A drone's battery is held by a push button on each side, pressed between thumb and finger; 60,000 buttons a year. Count outward from the pack's centre plane, and rearward from the front face of a rib in the craft's body, which holds the catch. The rib starts 22.85 mm out. The pack's flange, 2.9 to 4 mm back, has a slot 6.3 mm high from 19.8 to 22.6 mm out. Behind the flange is a recess 17.3 mm high that ends 8.65 mm back; beyond it a stop wall begins 21.1 mm out. The skin lies 25.3 mm out. A spring 2.5 mm across, 13.1 mm long when free and of 1.5 N/mm, stands on a seat 15 mm out. A hard landing pulls with about 3 N on each catch. The pack must click home when simply pushed in.

Button, hook and guides can be one moulding in PC-ABS, since the spring does the flexing and the plastic need not.

A finger 6 mm high and 1.5 mm thick runs forward through the slot. Its hook overlaps the rib by 0.85 mm, plenty for 3 N, and has a ramp in front, so pushing the pack in presses the catch aside. The slot lets the finger move 1.3 mm inward, which clears the rib by 0.45 mm.

The spring sits in a blind bore that ends 25.5 mm out. It is then 10.5 mm long and pushes with about 4 N, and letting go takes about 5.2 N. A lip behind the button meets the stop wall and keeps it from springing out.

The button is 17 x 4.4 mm and stands 1.6 mm proud, easy to find by touch. Two hollow legs reach inward to 16.6 mm and keep it from tilting when pressed off centre.

CAD program (CadQuery, mm):

```python
"""Battery catch. The button on the +y side, about its middle height; its finger hooks onto the rib in the craft's body.
x runs rearward, with the rib's front face at x = 156.25; y runs outward from the pack's centre plane."""

import math
import cadquery as cq

SIDES = (-1, 1)
THIN = 1.1  # walls round the legs' hollows
DRAFT = 0.6  # degrees
CATCH_X = (160.4, 164.8)
CATCH_H = 17
CATCH_OUT = 26.9
FINGER_Y, HOOK_Y, HOOK_X = (21.1, 22.6), 23.7, (152.3, 156)
CATCH_LEG_END = 16.6
CATCH_LEG_Z = 2.7
CATCH_LIP = 1.2
CATCH_LIP_HALF = 4.2
CATCH_SPRING_D = 2.5
CATCH_FLOOR = CATCH_OUT - 1.4


def tan(degrees):
    return math.tan(math.radians(degrees))


def rounded(width, height, r):
    return cq.Sketch().rect(width, height).vertices().fillet(r)


x0, x1 = CATCH_X
y0, y1 = FINGER_Y
middle, depth = (x0 + x1) / 2, x1 - x0
leg_middle, leg_width = (CATCH_LEG_Z + CATCH_H / 2) / 2, CATCH_H / 2 - CATCH_LEG_Z

catch = (
    cq.Workplane("ZX", origin=(middle, y0, 0))
    .placeSketch(rounded(CATCH_H, depth, 0.8))
    .extrude(CATCH_OUT - y0, taper=DRAFT)
    .faces(">Y").edges().fillet(0.5)
)
finger = (
    cq.Workplane("XY")
    .polyline([(x0 + 0.5, y0), (x0 + 0.5, y1), (HOOK_X[1], y1), (HOOK_X[1], HOOK_Y),
               (HOOK_X[1] - 0.8, HOOK_Y), (HOOK_X[0], y0 + 1), (HOOK_X[0], y0)])
    .close()
    .extrude(3, both=True)
)
catch = catch.union(finger)

# legs, lip and pockets
for s in SIDES:
    leg = (
        cq.Workplane("XZ", origin=(middle, y0, s * leg_middle))
        .placeSketch(rounded(depth, leg_width, 0.8))
        .extrude(y0 - CATCH_LEG_END, taper=0.5)
    )
    catch = catch.union(leg)

lip = (
    cq.Workplane("XZ", origin=(x1 + (CATCH_LIP - 0.7) / 2, y0, 0))
    .rect(CATCH_LIP + 0.7, 2 * CATCH_LIP_HALF)
    .extrude(CATCH_LIP, taper=DRAFT)
)
catch = catch.union(lip)

spring_r, spring_depth = (CATCH_SPRING_D + 0.15) / 2, CATCH_FLOOR - y0
spring_hole = cq.Solid.makeCone(
    spring_r, spring_r + spring_depth * tan(0.5), spring_depth,
    cq.Vector(middle, CATCH_FLOOR, 0), cq.Vector(0, -1, 0),
)
catch = catch.cut(cq.Workplane(obj=spring_hole))

for s in SIDES:
    pocket = (
        cq.Workplane("ZX", origin=(middle, CATCH_LEG_END, s * leg_middle))
        .placeSketch(rounded(leg_width - 2 * THIN, depth - 2 * THIN, 0.4))
        .extrude(CATCH_FLOOR - CATCH_LEG_END, taper=DRAFT)
    )
    catch = catch.cut(pocket)

result = catch
```
